In a folding robot toy, half a truck cab is the right lower leg. This piece closes it toward the middle and carries knee, knee guard and front wheel. Positions are (x rearward, z above floor); d runs from the middle plane.

- Cab shell: x 2 to 83, top z 119.8; cut back for this plate from x 11.2 in the floor and from x 46.6 in the top. Screws, 2.6 mm, at (20, 46), (30, 111.5), faces d 29.5; (80, 38), face d 28.6. Its wheel arch, z 34.5, has a 2.2 mm slot at x 36.5, out to d 14.
- Other leg: stay beyond d 0.15.
- Knee (62, 94): acetal square 8 x 3 from d 8.2, M4 bolt.
- Thigh, from the knee: d 8.5 to 28, 21 mm deep; stop it when folded, at 45° down toward the rear.
- Guard: 3 mm pin at (39.5, 128.4), lugs at d 4.2 and 20.2, O-ring 2.8 x 1; snap window x 65–76, z 124–128. Stop it at 90° open.
- Wheel pin: 3 mm at (36.5, 16.5), 7.6 deep from d 29.3; 90 N at d 36.
- Heel catch at (71, 43): retain at d 29.7.
- Roof rim: x 84.8–86.8, bottom z 111.5; hook it. The roof's fork straddles both legs' hooks, from d 4.3.
- 50,000 yearly.

Three joints hang on this piece, so it is a ribbed ABS plate, moulded in one with its bosses. The plate is 1.6 mm thick, and 2 mm under the guard's arm and the roof hook.

The wheel load sets the stiffening: 90 N acts 34 mm from the plate, which makes 3.1 N·m. A web therefore runs from the axle boss through the arch's slot, and up the plate as a rib. The pin's hole is 2.95 mm, with a floor that sets its depth.

Ribs fan out from the knee to the screws, so that the thigh's moment reaches the shell. The knee's socket is drafted, and the bolt wedges the square in it without play.

An arm carries the guard's knuckle between its lugs. The pin is snug over the first 4 mm only, and the ring sits in the far end. Two slots free a finger that snaps into the guard's window. Another rib ends just short of the heel's catch and keeps it in place.

The model, in build123d:

```python
"""Leg wall right."""

import math
from functools import cache
from build123d import *

WALL = 2.0  # loaded walls: under the guard's arm and the roof hook, and at the thigh's stop
SHELL = 1.8  # floor and lower back of the leg
THIN = 1.6  # the plate and its stouter ribs
RIB = 1.2
DRAFT = 1.0
FINE_DRAFT = 0.7  # bosses and the leg's back
GAP = 0.3  # between shells that move
STOP_GAP = 0.1  # at a stop face
SEAM = 0.15  # half the gap between the two legs
LINE_W = 0.6
CLEAR_D = 2.9
HEAD_ROOM_D = 5.6
BOSS_D, TUBE_D, SEAT, NEST, NEST_PLAY = 5.6, 8.4, 1.5, 1.2, 0.2  # a boss nests in the tube of the other half
AXLE_L = 16
PIN_BORE = 3.2
AXLE_SEAT = 2.95
PIN_EYE, PIN_EYE_L = 2.96, 4  # a hinge pin is snug over this land of its knuckle
LEAD_IN = 0.3
GATE_ROOM = 0.4  # for the stub of a gate
BOLT_HOLE = 4.3
KNEE_BOLT_HEAD_D = 7.6
THRUST_GAP = 0.05
GLAND_D = 4.5
GLAND_L = 1.3
WHEEL_R, WHEEL_W = 16.5, 13
FRONT_AXLE, FRONT_TRACK = (36.5, WHEEL_R), 42.5  # track: d of the wheel's outer face
ANKLE = (80, 38)
GUARD = (39.5, 128.4)
KNEE = (62, 94)
CAB_D = 39.5
CAB_FLOOR = 17
CAB_REAR = 83
CAB_TOP = 119.8
ARCH = [(16, CAB_FLOOR), (16, 29, 7), (21, 34.5, 4), (49, 34.5, 10), (58, 23, 6), (58, CAB_FLOOR)]
HUMP_Z = 122  # the guard's lower edge
THIGH_SLOT_X = 46.6
LEG_SCREWS, LEG_SCREW_D = [(20, 46), (30, 111.5)], 29.5
LEG_WALL = [(11.5, CAB_FLOOR), (27, CAB_FLOOR), (32, 10, 3), (41, 10, 3), (46, CAB_FLOOR), (75, CAB_FLOOR), (CAB_REAR, 25), (CAB_REAR, CAB_TOP),
            (57, CAB_TOP), (THIGH_SLOT_X + GAP, CAB_TOP), (THIGH_SLOT_X + GAP, 117.5), (11.5, 117.5, 7)]
GOOSENECK_ARM = [(GUARD[0], 130), (GUARD[0], 125.4), (45, 124.8), (47, 124.8)]  # carries the guard, and stops it
GOOSENECK = [*GOOSENECK_ARM, (47, 113), (57, 113), (57, 124), (51, 130)]  # beside the thigh
GOOSENECK_WIDE = [*GOOSENECK_ARM, (47, 117), (50.9, 117), (50.9, 130, 3)]  # in front of it
GOOSENECK_D, GOOSENECK_CORE, KNUCKLE_R = 7.8, [(49, 115), (55, 115), (55, 118), (49, 118)], 3.3
GOOSENECK_RIBS = [[(55.8, 114), KNEE], [(48, 114.2), LEG_SCREWS[1]]]
AXLE_WEB = [FRONT_AXLE, (FRONT_AXLE[0], 44), (48.2, 114)]  # from the front axle through the wheel arch to the gooseneck
AXLE_WEB_D, AXLE_WEB_R, AXLE_WEB_SHOULDER_D = 12, 2, 20  # its crest in the arch, and its shoulder under the arch
AXLE_WEB_RUNOUT = 66  # from that height on it is as low as the other ribs
GUARD_LUG_DS = (4.2, 20.2)
HEEL_R = 10
HEEL_D0 = 28.7
ROOF_HOOK = [(81, 103), (90.6, 107), (90.6, 115.2), (88.3, 115.2), (87.3, 114), (86.9, 111.4), (84.7, 111.4), (84.7, 114), (84, 115.2), (81, 115.2)]
INNER_HOOK_D = 4.2
HUMP_SNAP_XS, HUMP_SNAP_ROOT, HUMP_WINDOW_ZS, HUMP_BARB_D = (65.5, 75.5), 106, (124, 128), 1.25  # opens at about 7 N
HUB_SEAT = 5
END_PLAY = 0.4
TOOTH_FLANK = 28
HEEL_NOTCH, HEEL_FLANK, ANKLE_CATCH_ANGLE, ANKLE_CATCH_D = 1, 33, 150, 33  # one notch holds the heel folded, and one down
LEG_JOURNAL_D = 14
LEG_SQUARE = 8
LEG_SQUARE_L = 3
KNEE_BOLT_SEAT_D = 2.4
CATCH_H = 6.6
CATCH_FLOOR = 1.6
CATCH_TRAVEL = 1
CATCH_PLAY = 0.15
CATCH_NOSE_R = 0.9
CATCH_NOSE_L = 1.6
CATCH_AHEAD = 0.3
SPRING_FITTED = 10
CATCH_L = CATCH_FLOOR + SPRING_FITTED - CATCH_TRAVEL
THIGH_WAIST = 10.5
THIGH_HALF = 9.75
THIGH_D = 18.25
HIP_FACE = THIGH_D - THIGH_HALF - GAP
SOCKET_FLOOR = HIP_FACE - LEG_SQUARE_L - GATE_ROOM
X, Y, Z = Vector(1, 0, 0), Vector(0, 1, 0), Vector(0, 0, 1)
SIDE = (X, Z, -Y)  # (x, z), along d
FRONT = (-Y, Z, X)  # (d, z), along x
PLAN = (X, -Y, Z)  # (x, d), along z


def at(view, u, v, w):
    return view[0] * u + view[1] * v + view[2] * w


def box(u0, u1, v0, v1, r=0):
    return [(u0, v0, r), (u1, v0, r), (u1, v1, r), (u0, v1, r)]


def square(centre, size):
    return box(centre[0] - size / 2, centre[0] + size / 2, centre[1] - size / 2, centre[1] + size / 2)


def shifted(points, by):
    return [(u + by[0], v + by[1], *r) for u, v, *r in points]


def polar(centre, r, angle):
    return centre[0] + r * math.cos(math.radians(angle)), centre[1] + r * math.sin(math.radians(angle))


def both_u(half):
    """Half an outline and its mirror image in u."""
    return [*half, *[(-u, v, *r) for u, v, *r in reversed(half)]]


def sketch(view, points, w):
    """The closed outline, with its corners rounded, at depth w."""
    corners = [at(view, p[0], p[1], w) for p in points]
    turns = []
    for k, (corner, point) in enumerate(zip(corners, points)):
        radius = point[2] if len(point) > 2 else 0
        back, on = (corners[k - 1] - corner).normalized(), (corners[(k + 1) % len(corners)] - corner).normalized()
        half = math.radians(back.get_angle(on)) / 2
        leg = radius / math.tan(half)
        crown = corner + (back + on).normalized() * (radius / math.sin(half) - radius) if radius else None
        turns.append((corner + back * leg, crown, corner + on * leg))
    edges = []
    for (start, crown, end), following in zip(turns, turns[1:] + turns[:1]):
        if crown is not None:
            edges.append(Edge.make_three_point_arc(start, crown, end))
        if (following[0] - end).length > 1e-6:
            edges.append(Edge.make_line(end, following[0]))
    return Face(Wire(edges))


def prism(view, face, start, end, taper):
    """The face extruded from start to end, and drawn in by its draft on the way."""
    way = view[2] * math.copysign(1, end - start)
    solid = Solid.extrude(face, way * abs(end - start))
    if not taper:
        return solid
    flanks = [f for f in solid.faces() if abs(f.normal_at().dot(way)) < 0.5]
    return solid.draft(flanks, Plane(origin=view[2] * start, z_dir=way), taper)


def block(view, points, start, end, taper=DRAFT):
    return prism(view, sketch(view, points, start), start, end, taper)


def rod(view, centre, diameter, start, end, taper=0.0):
    """A round of that diameter at start, which widens by its draft toward end."""
    length = abs(end - start)
    plane = Plane(origin=at(view, *centre[:2], start), x_dir=view[0], z_dir=view[2] * (end - start))
    if not taper:
        return Solid.make_cylinder(diameter / 2, length, plane)
    return Solid.make_cone(diameter / 2, diameter / 2 + length * math.tan(math.radians(taper)), length, plane)


def stroke(line, width=LINE_W):
    """The outline of a line of that width."""
    points = [Vector(*p[:2]) for p in line]
    normals = [Z.cross(b - a).normalized() for a, b in zip(points, points[1:])]
    mitres = [(a + b) / (1 + a.dot(b)) * width / 2 for a, b in zip(normals[:1] + normals, normals + normals[-1:])]
    rim = [p + m for p, m in zip(points, mitres)] + [p - m for p, m in zip(points[::-1], mitres[::-1])]
    return [(p.X, p.Y) for p in rim]


def pad(view, points, start, end, taper=DRAFT, mode=Mode.ADD):
    add(block(view, points, start, end, taper), mode=mode)


def pocket(view, outlines, start, end, taper=0.0):
    add([block(view, points, start, end, taper) for points in outlines], mode=Mode.SUBTRACT)


def boss(view, centres, diameter, tip, root, taper=FINE_DRAFT, mode=Mode.ADD):
    add([rod(view, c, diameter, tip, root, taper) for c in centres], mode=mode)


def hole(view, centres, diameter, floor, mouth, taper=0.0):
    boss(view, centres, diameter, floor, mouth, taper, Mode.SUBTRACT)


def screw_tube(view, centres, face, root, outside, diameter=TUBE_D):
    """Tubes from a wall to the joint face, with the screw's seat deep inside."""
    way = math.copysign(1, root - face)
    boss(view, centres, diameter, face, root)
    hole(view, centres, BOSS_D + NEST_PLAY, face + way * NEST, face - way)
    hole(view, centres, CLEAR_D, face, outside)
    hole(view, centres, HEAD_ROOM_D, face + way * (NEST + SEAT), outside, FINE_DRAFT)


def gland(view, centre, mouth):
    """The seat of a hinge ring in the far end of a knuckle, with its lead-in."""
    hole(view, [centre], GLAND_D, mouth - GLAND_L, mouth + THRUST_GAP, DRAFT)
    hole(view, [centre], GLAND_D, mouth - LEAD_IN, mouth + THRUST_GAP, 45)


def slope(angle):
    return math.tan(math.radians(angle))


def catch_reach(root, flank=TOOTH_FLANK):
    """How far from a wheel's axis the catch's nose sits in a notch."""
    return root + CATCH_NOSE_R / math.cos(math.radians(flank))


ANKLE_CATCH = catch_reach(HEEL_R - HEEL_NOTCH, HEEL_FLANK)
SPRING_START = CATCH_NOSE_L + CATCH_FLOOR  # this and the next two lie behind the nose
SPRING_SEAT = SPRING_START + SPRING_FITTED
CATCH_STOP = CATCH_NOSE_L - CATCH_AHEAD


def catch_rail(deep, root):
    """The rib on which a catch slides; about its nose, with x toward its back and z toward the wall."""
    return block(PLAN, box(CATCH_STOP + 0.1, SPRING_SEAT - 1.1, -RIB / 2, RIB / 2), (deep + CATCH_PLAY) / 2, root, -0.5)


HEEL_FRONT = ANKLE[0] - HEEL_R
ANKLE_FACE = HEEL_D0 - STOP_GAP
KNUCKLE_D0, KNUCKLE_D1 = GUARD_LUG_DS[0] + 2 * THRUST_GAP, GUARD_LUG_DS[1] - 3 * THRUST_GAP


def ratchet_socket(centre):
    """The socket for the knee's acetal square, and the hole of its bolt; the floor clears the gate's stub."""
    pocket(SIDE, [square(centre, LEG_SQUARE)], HIP_FACE, SOCKET_FLOOR, DRAFT)
    hole(SIDE, [centre], BOLT_HOLE, SOCKET_FLOOR, 0, 0.5)


FRONT_WHEEL_SEAT = FRONT_TRACK - WHEEL_W - END_PLAY / 2
AXLE_DEPTH = AXLE_L - (WHEEL_W - HUB_SEAT) - END_PLAY  # in its boss


@cache
def make_leg_wall_left():
    """Closes the cab half toward the middle, and carries knee, guard and front axle."""
    with BuildPart() as wall:
        inner, stout = SEAM + THIN, SEAM + WALL
        pad(SIDE, LEG_WALL, SEAM, inner, 0)
        pad(SIDE, box(GOOSENECK[4][0], CAB_REAR, KNEE[1] + 6, CAB_TOP), inner, stout, 0)  # under gooseneck, snap and hook
        # back of the leg, whose top edge stops the thigh
        thigh_stop = KNEE[1] - (CAB_REAR - WALL - KNEE[0]) - (THIGH_WAIST + 1.6) * math.sqrt(2)
        back = [(HEEL_FRONT, CAB_FLOOR), (75, CAB_FLOOR), (CAB_REAR, 25), (CAB_REAR, 36), (CAB_REAR - SHELL, 36),
                (CAB_REAR - SHELL, 25.8), (74.2, CAB_FLOOR + SHELL), (HEEL_FRONT, CAB_FLOOR + SHELL)]
        pad(SIDE, back, inner, HEEL_D0 - GAP - 0.2, FINE_DRAFT)
        pad(SIDE, [(CAB_REAR - WALL, 40), (CAB_REAR, 40), (CAB_REAR, thigh_stop), (CAB_REAR - WALL, thigh_stop + WALL)], inner, HEEL_D0 - GAP - 0.2, FINE_DRAFT)
        for ends in (LEG_SCREWS, [LEG_SCREWS[0], ANKLE]):
            pad(SIDE, stroke(ends, RIB), HIP_FACE - 0.7, inner, -0.5)
        for screw in (*LEG_SCREWS, ANKLE):
            pad(SIDE, stroke([KNEE, screw], THIN), HIP_FACE - 0.5, inner, -0.5)
        for ends in GOOSENECK_RIBS:
            pad(SIDE, stroke(ends, THIN), HIP_FACE - 0.9, inner, -0.5)
        # the roof's inner hook, with a rib to the knee
        pad(SIDE, ROOF_HOOK, SEAM, INNER_HOOK_D, 0.5)
        pad(SIDE, stroke([KNEE, (CAB_REAR, 107)], THIN), INNER_HOOK_D - 0.2, inner, -0.5)
        # the finger that snaps into the guard
        (x0, x1), (low, high), near = HUMP_SNAP_XS, HUMP_WINDOW_ZS, stout + GAP
        pocket(SIDE, [box(x, x + RIB, HUMP_SNAP_ROOT, CAB_TOP + 1) for x in (x0 - RIB, x1)], SEAM, stout)
        finger = [(SEAM, CAB_TOP - 2), (SEAM, CAB_TOP - 0.4), (near, HUMP_Z - 0.2), (near, low - GAP + THRUST_GAP), (HUMP_BARB_D, low + 0.95),
                  (HUMP_BARB_D, low + 1.3), (near + 0.5, high + 0.6), (near + WALL, high + 0.6), (near + WALL, HUMP_Z - 1), (stout, CAB_TOP - 1.4), (stout, CAB_TOP - 2)]
        pocket(SIDE, [box(x0, x1, CAB_TOP - 2, CAB_TOP + 1)], SEAM, stout)
        pad(FRONT, finger, x0, x1, 0)
        # a web from the ankle's tube keeps the heel's catch in its cradle
        pad(SIDE, stroke([ANKLE, polar(ANKLE, ANKLE_CATCH + CATCH_L, ANKLE_CATCH_ANGLE)], 1), HEEL_D0 - 1, inner, -0.5)
        add(ankle_catch(inward) * catch_rail(CATCH_H, ANKLE_CATCH_D - HEEL_D0 + 1.5) & block(SIDE, box(ANKLE[0] - 17, ANKLE[0], 30, 60), 0, CAB_D, 0))
        screw_tube(SIDE, LEG_SCREWS, LEG_SCREW_D, inner, 0)
        screw_tube(SIDE, [ANKLE], ANKLE_FACE, SEAM, 0, TUBE_D + 2)
        boss(SIDE, [KNEE], LEG_JOURNAL_D + 1, HIP_FACE, inner)
        ratchet_socket(KNEE)
        hole(SIDE, [KNEE], KNEE_BOLT_HEAD_D + 0.4, KNEE_BOLT_SEAT_D, 0, FINE_DRAFT)
        # the axle's boss, with a web that runs on through the wheel arch as a rib, and a gusset along the truck
        x, z = FRONT_AXLE
        boss(SIDE, [FRONT_AXLE], TUBE_D, FRONT_WHEEL_SEAT, inner)
        tip, under, low = FRONT_WHEEL_SEAT - 1, ARCH[2][1] - GAP - STOP_GAP, HIP_FACE - 0.9
        crest = [(inner, z), (tip, z), (AXLE_WEB_SHOULDER_D, under), (AXLE_WEB_D, under + (AXLE_WEB_SHOULDER_D - AXLE_WEB_D) * slope(DRAFT), AXLE_WEB_R),
                 (low, AXLE_WEB_RUNOUT), (low, CAB_TOP), (inner, CAB_TOP)]
        add(block(SIDE, stroke(AXLE_WEB, RIB), tip, inner, -0.5) & block(FRONT, crest, 0, CAB_REAR, 0))
        gusset = shifted(both_u([(14, inner), (3, FRONT_WHEEL_SEAT - 2)]), (x, 0))
        add(block(PLAN, gusset, z, z + 5, 0) & block(SIDE, box(x - 15, x + 15, z + 1.2, z + 1.2 + RIB), FRONT_WHEEL_SEAT, inner, -0.5))
        hole(SIDE, [FRONT_AXLE], HEAD_ROOM_D, FRONT_WHEEL_SEAT - AXLE_DEPTH - WALL, 0, FINE_DRAFT)
        hole(SIDE, [FRONT_AXLE], AXLE_SEAT, FRONT_WHEEL_SEAT - AXLE_DEPTH, FRONT_WHEEL_SEAT)  # its floor stops the axle, and so sets the wheel's end play
        pad(SIDE, GOOSENECK, KNUCKLE_D0, GOOSENECK_D, DRAFT)
        pad(SIDE, GOOSENECK_WIDE, KNUCKLE_D0, KNUCKLE_D1 - GAP, DRAFT)
        pad(SIDE, box(47, 57, 113, CAB_TOP), inner, KNUCKLE_D0, 0)
        pocket(SIDE, [GOOSENECK_CORE], SEAM, GOOSENECK_D - WALL, 2)
        boss(SIDE, [GUARD], 2 * KNUCKLE_R, KNUCKLE_D1, KNUCKLE_D0)
        hole(SIDE, [GUARD], PIN_EYE, 0, KNUCKLE_D1)
        hole(SIDE, [GUARD], PIN_BORE - 0.1, KNUCKLE_D0 + PIN_EYE_L, KNUCKLE_D1, 0.5)
        gland(SIDE, GUARD, KNUCKLE_D1)
    return wall.part


LEFT = -1


def outward(side, centre, d, turn=0):
    """A piece at (x, z) and d on that side, its z pointing away from the middle; turn takes its x toward the truck's z."""
    return Pos(centre[0], side * d, centre[1]) * Rot(-90 * side, 0, 0) * Rot(0, 0, -side * turn)


def inward(side, centre, d, turn=0):
    return outward(-side, centre, -d, turn)


def ankle_catch(facing, side=LEFT):
    """The place of the heel's cradle, facing outward, or of its rail, facing inward."""
    return facing(side, polar(ANKLE, ANKLE_CATCH, ANKLE_CATCH_ANGLE), ANKLE_CATCH_D, ANKLE_CATCH_ANGLE)


piece = make_leg_wall_left()

with BuildPart() as twin:
    add(piece.mirror(Plane.XZ))

result = twin.part
```
